This block feeds marking liquid to a nozzle under the robot's tail. Datum: nozzle axis, 82 mm above the road; x forward, y left.

Room: a steel sill at x -16, with two 5.5 mm holes at y ±11, z -15; a beam at x 20; the floor at z 15.

- Nozzle: M10 x 1, 12 mm long, 1 mm washer, 14 mm below its shoulder; tip 43 mm above the road.
- Shut-off valve, from the left: M14 x 1.5, 9 mm long, 1.5 mm washer. From its sealing face: 9.5 mm body to 21 mm, then an 8 mm nose to 28 mm with an O-ring at 25.5 mm. Inlet in the nose's end, outlet through cross holes at 18 mm.
- Relief valve, pointing right, and supply elbow, pointing down: G1/8, 7 mm long.

Titanium dioxide suspension, 70 mL/min, 0.5 bar. While the valve is shut, the flow leaves by the relief valve. 200 a year.

All the liquid paths meet in one piece, so little volume lies between valve and nozzle and the line starts and stops cleanly. I mill it from 6061-T6 and anodise it.

One line along y holds the valve on the left and the relief valve on the right, joined by a 5 mm passage. The supply enters between them from below, at y -32. The valve's nose plugs an 8 mm bore, where its O-ring parts supply from outlet; a small lead-in chamfer saves the ring during fitting. The chamber behind it opens down through 5 mm to the nozzle.

The block is 32 mm thick, flat against the sill and 4 mm clear of the beam. It is 68 mm wide. Only the 36 mm centred on the nozzle reaches down to z -24, which puts the nozzle's tip at 43 mm; the rest ends at z -12 and leaves room for the elbow. Two M5 threads in the rear face take the sill's screws, with almost 5 mm of metal to the nozzle's thread.

CAD program (build123d, mm):

```python
"""Nozzle head. The liquid enters between the valve's nose and the relief valve, which sends it back to the strainer while the valve is shut"""

from build123d import *

UP = (0, 0, 1)
FORE = (1, 0, 0)
LEFT = (0, 1, 0)
RIGHT = (0, -1, 0)
SIDES = (1, -1)  # left, right
SHEET = 2
M5_ = (5, 0.8)
M10_FINE = (10, 1)
M14_FINE = (14, 1.5)
REAR_X = -93
G18 = (9.728, 0.907)
NOZZLE_AT, BLOCK_Y, BLOCK_Z, BLOCK_INLET_Y, BLOCK_SCREW, BLOCK_THREAD = (-75, 0, 82), (-50, 18), (-24, 12), -32, (11, -15), 10
BLOCK_HALF = NOZZLE_AT[0] - REAR_X - SHEET
VALVE_DEPTH = 22
VALVE_NOSE_D = 8
VALVE_NOSE_DEPTH = 29
VALVE_LEAD_IN = 0.6
PASSAGE_D = 5


def spot(at, way=UP, x=None):
    """A place whose z points along way."""
    return Plane(at, x_dir=x, z_dir=way).location


def outline(corners):
    """A polygon; a corner's third number rounds it."""
    if sum(a[0] * b[1] - b[0] * a[1] for a, b in zip(corners, [*corners[1:], corners[0]])) < 0:
        corners = corners[::-1]
    with BuildSketch() as sketch:
        Polygon(*[p[:2] for p in corners], align=None)
        for x, y, radius in (p for p in corners if len(p) > 2):
            fillet(sketch.vertices().sort_by_distance((x, y, 0))[0], radius)
    return sketch.sketch


def slab(plane, corners, thickness, mode=Mode.ADD):
    extrude(plane * outline(corners), amount=thickness, dir=plane.z_dir, mode=mode)


def turned(corners, plane=Plane.XY, mode=Mode.ADD):
    """Revolves corners (radius, height) about the plane's z."""
    revolve(Plane(plane.origin, plane.x_dir, -plane.y_dir) * outline(corners), Axis(plane.origin, plane.z_dir), mode=mode)


def peg(at, way, diameter, length, mode=Mode.ADD):
    with Locations(spot(at, way)):
        Cylinder(diameter / 2, length, align=(Align.CENTER, Align.CENTER, Align.MIN), mode=mode)


def bore(at, way, diameter, length):
    peg(at, way, diameter, length, Mode.SUBTRACT)


def core(size):
    """The tap drill: stock drills go in tenths to 13, then in quarters."""
    exact = size[0] - size[1]
    return round(exact, 1) if exact <= 13 else round(4 * exact) / 4


def run_out(size):
    """Drilled depth under a blind thread."""
    return round(2 * size[1], 1)


def tapped(at, way, size, depth):
    bore(at, way, size[0], depth)
    bore(at, way, core(size), depth + run_out(size))


BLOCK_SCREWS = [(-BLOCK_HALF, s * BLOCK_SCREW[0], BLOCK_SCREW[1]) for s in SIDES]
NOZZLE_DEPTH = 13
VALVE_THREAD = 11.5
PORT_DEPTH = 9
BLOCK_PROFILE = [(BLOCK_Y[1], BLOCK_Z[1], 2), (BLOCK_Y[0], BLOCK_Z[1], 2), (BLOCK_Y[0], -BLOCK_Z[1], 2), (-BLOCK_Y[1], -BLOCK_Z[1], 6.5), (-BLOCK_Y[1], BLOCK_Z[0], 2), (BLOCK_Y[1], BLOCK_Z[0], 2)]

left, right, inlet = (0, BLOCK_Y[1], 0), (0, BLOCK_Y[0], 0), (0, BLOCK_INLET_Y, -BLOCK_Z[1])
with BuildPart() as head:
    slab(Plane.YZ.offset(-BLOCK_HALF), BLOCK_PROFILE, 2 * BLOCK_HALF)
    for at in BLOCK_SCREWS:
        tapped(at, FORE, M5_, BLOCK_THREAD)
    tapped((0, 0, BLOCK_Z[0]), UP, M10_FINE, NOZZLE_DEPTH)
    bore((0, 0, BLOCK_Z[0]), UP, PASSAGE_D, -BLOCK_Z[0])
    tapped(left, RIGHT, M14_FINE, VALVE_THREAD)
    nose = VALVE_NOSE_D / 2  # bored H8 for the valve's O-ring
    cavity = [(0, 0), (core(M14_FINE) / 2, 0), (core(M14_FINE) / 2, VALVE_DEPTH), (nose + VALVE_LEAD_IN, VALVE_DEPTH), (nose, VALVE_DEPTH + VALVE_LEAD_IN), (nose, VALVE_NOSE_DEPTH), (0, VALVE_NOSE_DEPTH)]
    turned(cavity, Plane(left, UP, RIGHT), Mode.SUBTRACT)
    tapped(right, LEFT, G18, PORT_DEPTH)
    bore(right, LEFT, PASSAGE_D, -BLOCK_Y[0])
    tapped(inlet, UP, G18, PORT_DEPTH)
    bore(inlet, UP, PASSAGE_D, BLOCK_Z[1] + 1)

result = head.part
```
